This ported body is the middle of a solvent-waste canister cap: a collar turns round it and clamps it with up to 550 N onto a neck rim of 50.1 to 55 mm bore, sealed by a 54 x 2.5 O-ring that the body carries and shields from solvents, acids and alkalis. Up from the collar's foot, the rim is at 10.9 mm and the collar's shoulder spans 14.7 to 17.5, with a 52.4 opening that must stay on yet press off; its thread crests, 60.7 across, must pass over the body. At 32.5 open a port for a 15 mm GL 14 filter stem at (-16, 0), which passes air, and ports at (20, 0) and (1.5, ±16) for 1/4-28 UNF screws, threaded 6 mm in, whose 36° noses (4.1 tip, 5.4 root) reach 11.5 deep round a 3.2 tube that passes right through; 5,000 a year.

The chemicals call for PTFE, which does not flow in a mould, so the body is turned from rod and the small ports are milled.

The O-ring sits on a 54.5 mm floor in a groove 2.0 wide, which squeezes it 20%. The groove's lower wall is a 0.3 mm lip that shields the ring. Off the neck the ring bows it 0.5 mm, so a slit takes its root in to 46.4 mm diameter: 1.5 × 0.3 × 0.5 / 5.3² = 0.8% strain, against 14% without the slit. The lip is turned last.

The 60.2 flange passes the thread crests. The 52 mm body has 0.2 mm of play a side, and a 53 mm bead, sloped both ways, holds the collar but lets it press off.

Each small port has a 40° seat, so a 36° nose touches at its tip first. The passage at x = 20 leaves 1.5 mm to the slit. The filter port has a thread relief, so the stem seats on the floor, and an 8 mm vent.

CAD program (build123d, mm):

```python
"""Core. Ported plug, at its height in the collar."""

from math import radians, tan
from build123d import *

GL_MAJOR, GL_MINOR, GL_PITCH, GL_ANGLE = 14.2, 12.5, 2.5, 60  # GL 14 nut thread, DIN 168
GL_ROOT = 0.8
UNF_D = 6.35
UNF_DRILL = 5.5
COLLAR_H = 17.5
SHOULDER_T = 2.8
CORE_D, CORE_TOP, CORE_EDGE_R = 52, 32.5, 1.2
BEAD_D, BEAD_BACK, BEAD_LAND, BEAD_RAMP = 53, 1.2, 0.3, 1.8  # its back slopes, so the core presses out for a new O-ring
FLANGE_D, FLANGE_T = 60.2, 1.5  # passes the crests of the collar's thread
LIP_T = 0.3  # the lip lies on the neck's rim and shields the O-ring; it follows the ring and does not preload it
GROOVE_D, GROOVE_W = 54.5, 2  # as wide as the tightened ring is high, so that the lip lies flat in service
SLIT_D, SLIT_W = 46.4, 1  # gives the lip a round root, well inside the narrowest neck bore of 50.1
FILTER_X, MOUTH_D = -16, 17
FILTER_DEPTH, FILTER_TURNS, VENT_D = 15, 6, 8  # the exhaust filter's stem is six pitches long and carries its own seal ring
RELIEF_D, RELIEF_W = 14.4, 2.5  # thread relief, so that the filter's stem seats on the floor
SIDE_PORT_X, SIDE_PORT_Y, END_PORT_X = 1.5, 16, 20
PORTS = [(SIDE_PORT_X, -SIDE_PORT_Y), (END_PORT_X, 0), (SIDE_PORT_X, SIDE_PORT_Y)]
PORT_THREAD, SEAT_DEPTH, SEAT_ANGLE, PASSAGE_D = 8.2, 9.6, 40, 3.4  # coned 1/4-28 port for one-piece fittings and plugs


def slope(angle):
    return tan(radians(angle))


CEILING = COLLAR_H - SHOULDER_T
GROOVE_TOP = CEILING - FLANGE_T
LIP_TOP = GROOVE_TOP - GROOVE_W
CORE_BOTTOM = LIP_TOP - LIP_T
BEAD_Z = COLLAR_H + BEAD_BACK
RELIEF_Z = CORE_TOP - FILTER_DEPTH + RELIEF_W / 2
SEAT_END = SEAT_DEPTH + (UNF_DRILL - PASSAGE_D) / 2 / slope(SEAT_ANGLE / 2)

r = CORE_D / 2
with BuildPart() as port:  # 1/4-28 UNF thread, cone seat and passage
    with BuildSketch(Plane.XZ):
        Polygon((0, 0), (0, -CORE_TOP), (PASSAGE_D / 2, -CORE_TOP), (PASSAGE_D / 2, -SEAT_END),
                (UNF_DRILL / 2, -SEAT_DEPTH), (UNF_DRILL / 2, -PORT_THREAD), (UNF_D / 2, -PORT_THREAD),
                (UNF_D / 2, 0), align=None)
    revolve()
with BuildPart() as turn:  # one turn of the GL 14 groove
    deep = (GL_MAJOR - GL_MINOR) / 2 + 0.2  # reaches into the bore
    half = GL_ROOT / 2 + deep * slope(GL_ANGLE / 2)
    with BuildLine():
        Helix(GL_PITCH, GL_PITCH, GL_MAJOR / 2)
    with BuildSketch(Plane.XZ), Locations((GL_MAJOR / 2, 0)):
        Polygon((0, -GL_ROOT / 2), (0, GL_ROOT / 2), (-deep, half), (-deep, -half), align=None)
    sweep(is_frenet=True)
with BuildPart() as core:
    with BuildSketch(Plane.XZ) as section:
        Polygon((0, CORE_BOTTOM), (FLANGE_D / 2, CORE_BOTTOM), (FLANGE_D / 2, CEILING), (r, CEILING),
                (r, COLLAR_H), (BEAD_D / 2, BEAD_Z), (BEAD_D / 2, BEAD_Z + BEAD_LAND),
                (r, BEAD_Z + BEAD_LAND + BEAD_RAMP), (r, CORE_TOP), (0, CORE_TOP), align=None)
        fillet(section.vertices().sort_by_distance((r, CORE_TOP))[0], CORE_EDGE_R)
        with Locations((GROOVE_D / 2, LIP_TOP)):
            Rectangle(FLANGE_D - GROOVE_D, GROOVE_W, align=Align.MIN, mode=Mode.SUBTRACT)
        with Locations((FLANGE_D / 2, LIP_TOP + SLIT_W / 2)):
            SlotOverall(FLANGE_D - SLIT_D, SLIT_W, mode=Mode.SUBTRACT)
    revolve()
    for n in range(FILTER_TURNS):
        with Locations((FILTER_X, 0, RELIEF_Z + n * GL_PITCH)):
            add(turn.part, mode=Mode.SUBTRACT)
    with Locations((FILTER_X, 0, CORE_TOP)):
        CounterSinkHole(GL_MINOR / 2, MOUTH_D / 2, FILTER_DEPTH, 90)
        Hole(VENT_D / 2)
    with Locations((FILTER_X, 0, RELIEF_Z)):
        Cylinder(RELIEF_D / 2, RELIEF_W, mode=Mode.SUBTRACT)
    with Locations([(x, y, CORE_TOP) for x, y in PORTS]):
        add(port.part, mode=Mode.SUBTRACT)

result = core.part
```
